- Holds one end bearing and shaft seal of a camshaft in an oil-filled housing; two per machine, 120 a year.
- Datum: the flange's seating face; + points outward.
- Housing: bore 90 H7, six M8 threads on Ø108. A shim, nominally 2 mm, lies under the flange.
- Taper bearing cup: Ø80 x 19 with a 1.5 mm corner radius, its back at −11.25, pressed outward by the cam with up to 13.5 kN.
- O-ring 85 x 2.5 in the housing's bore, centred at −6.
- Shaft seal 35 x 52 x 7, fitted from outside.
- The shaft is Ø40 in the bearing and Ø35 under the seal.
- A fixed plate stands 15.5 mm outside the datum at one end. At the other, a guard is held by two M5 screws on Ø108, midway between M8 positions.
- It must be possible to force it out of its bore.

Bearing, seal and pilot must share one axis. Pilot, flange face and cup seat are therefore turned from C45 in one chucking; the seal's seat follows in soft jaws on the pilot.

The pilot is 32 mm long, so it covers the whole cup. The cup's seat is 0.03 mm tight, and a shoulder 5 mm wide takes the thrust. Inside the cup's rounded corner, that is 13,500 N / 808 mm² = 17 N/mm². Six M8 screws share that force, 2.25 kN each.

The flange is Ø128 x 14, which leaves 1.5 mm to the plate outside. Counterbores 8.5 deep sink the 8 mm screw heads, so nothing stands out. The seal sits 0.5 mm below the face in a Ø52 seat.

The O-ring's groove is 2 mm deep for a 2.5 mm cord, so the ring is squeezed in the bore. Two M5 threads go right through the flange. They hold the guard, and jack screws in them push the cartridge out.

The model, in build123d:

```python
"""Cartridge. The flange bears on z = 0. Pilot 90 g6, seat 80 N7 for the cup of a 32208, seat 52 H8 for the seal."""

import math
from build123d import *

SHOULDER = 157
TAPER_OD = 80
TAPER_T = 24.75
FLANGE_D = 128
FLANGE_T = 14
FLANGE_SCREW_R, FLANGE_SCREWS, FLANGE_SINK = 54, 6, 8.5
JACK_ANGLES = (0, 180)  # two M5 holes, for the switch guard or for jack screws
PILOT_D, PILOT_L = 90, 32
O_RING_CORD = 2.5
O_RING_AT = 6
SEAL_OD, SEAL_W, SEAL_SUNK = 52, 7, 0.5
SHIM_T = 2  # ground at assembly, by 0.4 more or less, until the camshaft has no end play
SEAT_Y = 191
THREADS = {  # pitch, tapping drill, clearance hole, counterbore
    4: (0.7, 3.3, 4.5, 8),
    5: (0.8, 4.2, 5.5, 10),
    6: (1, 5, 6.6, 11),
    8: (1.25, 6.8, 9, 14),
    10: (1.5, 8.5, 11, 17.5),
    12: (1.75, 10.2, 13.5, 20),
}
PRESS = 0.03
FLANGE_Y = SEAT_Y + SHIM_T
O_RING_GROOVE = (PILOT_D / 2 - 0.8 * O_RING_CORD, PILOT_D / 2, -O_RING_AT - 0.65 * O_RING_CORD, -O_RING_AT + 0.65 * O_RING_CORD)
FLANGE_SCREW_ANGLES = [(k + 0.5) * 360 / FLANGE_SCREWS for k in range(FLANGE_SCREWS)]
DOWN = (Align.CENTER, Align.CENTER, Align.MAX)


def polar(radius, angle):
    return radius * math.cos(math.radians(angle)), radius * math.sin(math.radians(angle))


def circle_of(radius, angles, z=0):
    return [Pos(*polar(radius, a), z) for a in angles]


def section(*points):
    """Half a section through the z axis, to revolve."""
    with BuildSketch(Plane.XZ) as half:
        with BuildLine():
            Polyline(*points, close=True)
        make_face()
    return half.sketch


def ring_section(inner, outer, low, high, edge=0):
    """A rectangle between those radii and levels, to revolve; edge chamfers it."""
    with BuildSketch(Plane.XZ) as half:
        with Locations(((inner + outer) / 2, (low + high) / 2)):
            Rectangle(outer - inner, high - low)
        if edge:
            chamfer(half.vertices(), edge)
    return half.sketch


def drilled(d, depth):
    Cylinder(d / 2, depth, align=DOWN, mode=Mode.SUBTRACT)


def counterbored(d, sink, depth):
    drilled(THREADS[d][2], depth)
    drilled(THREADS[d][3], sink)


def cartridge_lines():
    """Half a section in four runs, each from its end face inward: pilot, cup seat, flange and seal seat."""
    pilot, rim, seat, shoulder, way = PILOT_D / 2 - 0.01, FLANGE_D / 2, (TAPER_OD - PRESS) / 2, TAPER_OD / 2 - 5, SEAL_OD / 2 - 3
    cup_back, seal_floor = SHOULDER + TAPER_T - FLANGE_Y, FLANGE_T - SEAL_W - SEAL_SUNK
    return ([(pilot - 1, -PILOT_L), (pilot, 2 - PILOT_L), (pilot, 0), (rim - 0.5, 0), (rim, 0.5)],
            [(seat + 0.5, -PILOT_L), (seat, 1.5 - PILOT_L), (seat, cup_back), (shoulder, cup_back), (shoulder, cup_back + 4), (way, cup_back + 4), (way, seal_floor)],
            [(rim - 1, FLANGE_T), (rim, FLANGE_T - 1)],
            [(SEAL_OD / 2 + 0.35, FLANGE_T), (SEAL_OD / 2, FLANGE_T - 1), (SEAL_OD / 2, seal_floor), (way, seal_floor)])


pilot, cup_seat, flange, seal_seat = cartridge_lines()
with BuildPart() as cartridge:
    revolve(section(*pilot, *flange[::-1], *seal_seat[:-1], *cup_seat[::-1]), Axis.Z)
    revolve(ring_section(*O_RING_GROOVE), Axis.Z, mode=Mode.SUBTRACT)
    with Locations(*circle_of(FLANGE_SCREW_R, FLANGE_SCREW_ANGLES, FLANGE_T)):
        counterbored(8, FLANGE_SINK, FLANGE_T)
    with Locations(*circle_of(FLANGE_SCREW_R, JACK_ANGLES, FLANGE_T)):
        drilled(5, FLANGE_T)  # M5, through

result = cartridge.part
```
